Each boot of a toy robot holds a small gearbox that drives its wheels. This part closes one side of it and carries the motor and gear pins. Make 120,000 a year.

The datum is its inner face, at the wheel axle. All axes lie on one line.

- Axle: 2 mm steel, turning.
- Three fixed steel pins, 2 mm, at 12.35, 21.45 and 30.55 mm. Their gears start 5.5, 2.8 and 0.1 mm above the datum. A lid holds the pins' far ends; their near ends have a straight knurl, 2.08 mm over its tips, from 0.3 to 1.6 mm from the end.
- Motor: shaft at 39.65 mm, body on the outer side; can 20 mm round, 15 mm across its flats (which face along the line of axes), 27 mm long, with a 6 mm boss. Two boot ribs stand 0.25 mm behind it.
- Lid: its rim runs 12 mm round the axle and 9 mm either side of the other axes; 2 mm screws can reach it from this side.
- With the wheels blocked, up to 54 N across the first pin and 6 mN m at the motor.
- Greased gears, indoors.

Gear centres must stay true, so one moulding locates the axle, all three pins and the motor. ABS is stiff enough: even if one end took the whole 54 N, on 2 x 1.6 mm of wall it is 17 MPa, well below its yield.

The part is a 1.6 mm plate that follows the lid's rim. Pin holes are 1.99 mm for a press fit, in which the pins' knurls bite into the plate, and the axle's is 2.2 mm so that it runs free. Posts 5.45 and 2.75 mm high round the first two pins hold their gears at the right level and lengthen the pins' grip.

On the other side a cup 10.4 mm deep grips the motor. Its flats stop the can from turning, and the boot's ribs keep it from backing out, so the motor needs no screws. A 6.1 mm hole centres the boss. Two ears at 10.4 mm either side take the lid's screws. All features lie along one pull.

The model, in CadQuery:

```python
"""Foot case base."""

import math
import cadquery as cq

CASE_WALL = 1.3
DRAFT, MORE_DRAFT = math.tan(math.radians(0.7)), math.tan(math.radians(1.5))
REACH = 70  # beyond every wall
PRESS = 0.06
SMALL_SCREW = (2, 8, 3.8, 1.6)
OUT_MODULE = 0.7
AXLE_WHEEL = 27
CENTRES = 9.1
AXLE_CENTRES = 12.35
LAYER = 2.7
PIN = 2
RUNNING = 2.2
SNUG = 0.01
TIGHT = PIN - SNUG
CHAMBER = 7.3
MOTOR_130 = (20, 15, 27, 6, 2, 8.5)
FOOT_PINS = [AXLE_CENTRES + k * CENTRES for k in range(4)]  # three pins and the motor, along y from the axle
FOOT_ROOF = (12.9, 14.3)
FOOT_FLOOR = 1.6
FOOT_SCREWS = [(10.4, 19)]


def both(points):
    """Each point and its mirror image across x = 0."""
    return [(way * x, y) for x, y in points for way in ((1, -1) if x else (1,))]


def polar(radius, angle, centre=(0, 0)):
    return centre[0] + radius * math.cos(math.radians(angle)), centre[1] + radius * math.sin(math.radians(angle))


def chamber(circles, grow, height, draft=DRAFT):
    """A drafted room round two circles (distance along y, radius)."""
    (a, ra), (b, rb) = circles
    lean = math.degrees(math.acos((ra - rb) / (b - a)))
    room = cq.Workplane("XY")
    for z, more in ((0, grow + draft * abs(height)), (height, grow)):
        p = [polar(ra + more, t, (0, a)) for t in (90 + lean, 270, 90 - lean)]
        q = [polar(rb + more, t, (0, b)) for t in (90 - lean, 90, 90 + lean)]
        room = (
            room.workplane(offset=z)
            .moveTo(*p[0])
            .threePointArc(p[1], p[2])
            .lineTo(*q[0])
            .threePointArc(q[1], q[2])
            .close()
        )
    return room.loft(ruled=True)


def screw_ear(x, y, height):
    def rim(grow):
        return cq.Sketch().rect(6 + 2 * grow, 4.4 + 2 * grow).vertices().fillet(1.9 + grow)

    end = rim(-DRAFT * abs(height)).moved(cq.Location(cq.Vector(0, 0, height)))
    return (
        cq.Workplane("XY", origin=(x - math.copysign(0.8, x), y, 0))
        .placeSketch(rim(0), end)
        .loft(ruled=True)
    )


def can_section(motor, grow, z0, z1, draft=0):
    """A flat can motor's outline, with its flats across y."""
    can = cq.Workplane("XY", origin=(0, FOOT_PINS[3], z0))
    for rise in (0, z1 - z0):
        r, flat = (size / 2 + grow + draft * abs(rise) for size in motor[:2])
        x = math.sqrt(r * r - flat * flat)
        can = (
            can.workplane(offset=rise)
            .moveTo(x, -flat)
            .threePointArc((r, 0), (x, flat))
            .lineTo(-x, flat)
            .threePointArc((-r, 0), (-x, -flat))
            .close()
        )
    return can.loft(ruled=True)


def make_foot_case_base():
    """A plate with the pins pressed into it; the motor sits tight in the cup behind it, and the boot's ribs keep it there."""
    axle_room = OUT_MODULE * (AXLE_WHEEL / 2 + 1) + 0.2
    grow = CASE_WALL + MORE_DRAFT * FOOT_ROOF[0]
    case = (
        chamber([(0, axle_room), (FOOT_PINS[0], CHAMBER + 0.2)], grow, -FOOT_FLOOR, MORE_DRAFT)
        .union(chamber([(FOOT_PINS[0] - 1, CHAMBER), (FOOT_PINS[3] - 2, CHAMBER)], grow, -FOOT_FLOOR, MORE_DRAFT))
        .union(can_section(MOTOR_130, CASE_WALL + 0.3, 0, -12, -DRAFT))
    )
    for x, y in both(FOOT_SCREWS):
        case = case.union(screw_ear(x, y, -FOOT_FLOOR))
    for y, k in zip(FOOT_PINS, (2, 1)):
        height = 0.05 + k * LAYER
        case = case.union(cq.Workplane(obj=cq.Solid.makeCone(1.9, 1.9 - DRAFT * height, height, cq.Vector(0, y, 0))))

    above = cq.Workplane("XY", origin=(0, 0, 1))
    return (
        case.cut(can_section(MOTOR_130, -PRESS / 2, -FOOT_FLOOR, -13, DRAFT))
        .cut(above.pushPoints([(0, FOOT_PINS[3])]).circle(MOTOR_130[3] / 2 + 0.05).extrude(-4))
        .cut(cq.Workplane("XY", origin=(0, 0, 1)).circle(RUNNING / 2).extrude(-4))
        .cut(
            cq.Workplane("XY", origin=(0, 0, -FOOT_FLOOR))
            .pushPoints([(0, y) for y in FOOT_PINS[:3]])
            .circle(TIGHT / 2)
            .extrude(REACH)
        )
        .cut(
            cq.Workplane("XY", origin=(0, 0, 1))
            .pushPoints(both(FOOT_SCREWS))
            .circle(SMALL_SCREW[0] / 2 + 0.15)
            .extrude(-4)
        )
    )


result = make_foot_case_base()
```
